Air at 1.5 to 8 bar has to push a valve spool 3 mm along its bore. This part turns the pressure into that push.

Measured along the axis from the floor of its cylinder:
- The cylinder is 15 mm in bore and 7.5 mm deep. Its floor has a central relief, 11 mm across and 0.5 mm deep.
- At 7.5 mm the cylinder is closed by a metal face, which must stop the part after 3 mm of travel. A central hole there narrows from 7.6 to 7 mm.
- The spool's flat end waits in that hole, 7.75 mm from the floor. It resists with up to 45 N at 8 bar, but only about 20 N at 1.5 bar, since the supply air also presses on its far end.
- Seal: a bought lip ring, 11 x 15 x 2 mm.
- Greased once, for life; 0 to 50 °C.
- 200,000 a year.

The cylinder is 7.5 mm deep and the travel is 3 mm, so the head is 4.5 mm long and stops on the metal face by itself. A nose reaches on to 7.75 mm to touch the spool. It is 4 mm thick, well clear of the 7 mm hole. The 45 N puts about 4 MPa on its hollow section.

Acetal slides well on little grease and moulds cheaply in this number. The head is 14.7 mm across, 0.15 mm clear all round, and the lip ring does the sealing in a groove 2.3 mm wide with an 11 mm root. Two slides in the mould form that groove.

A solid head would sink, so the back is cored 7 mm wide and 2.7 mm deep, with a thin pin hole on into the nose. The gate lies on the back, where its stub falls in the floor's relief.

The model, in build123d:

```python
"""Piston."""

from build123d import *

BODY_L = 42.5
END = BODY_L / 2
STROKE = 3
LIP_GROOVE_W = 2.2
SPOOL_X = -STROKE / 2
SPOOL_END = 19.5
PISTON_D = 14.7
PISTON_L = 4.5
PISTON_GROOVE_D = 11
NOSE_D = 4
PISTON_CORE = (7, 2.7)
PISTON_DEPTH = PISTON_L + STROKE
PISTON_X = -END - PISTON_DEPTH


def turned(section):
    """A round shape from its half section, given as (diameter, z)."""
    with BuildPart() as p:
        with BuildSketch(Plane.XZ):
            with BuildLine():
                Polyline([(d / 2, z) for d, z in dict.fromkeys(section)], close=True)
            make_face()
        revolve(axis=Axis.Z)
    return p.part


def groove(d, root, z, width, slope=0):
    """The four corners of a groove in a half section."""
    return [(d, z - width / 2), (root, z - width / 2 + slope), (root, z + width / 2 - slope), (d, z + width / 2)]


nose, (core_d, core_l) = SPOOL_X - SPOOL_END - PISTON_X, PISTON_CORE

result = turned([(0, nose - 1.5), (1.5, nose - 1.5), (1.7, core_l), (core_d - 0.4, core_l), (core_d, 0), (PISTON_D, 0),
               *groove(PISTON_D, PISTON_GROOVE_D, PISTON_L / 2, LIP_GROOVE_W + 0.1, 0.05),
               (PISTON_D, PISTON_L), (NOSE_D, PISTON_L), (NOSE_D - 0.2, nose), (0, nose)])
```
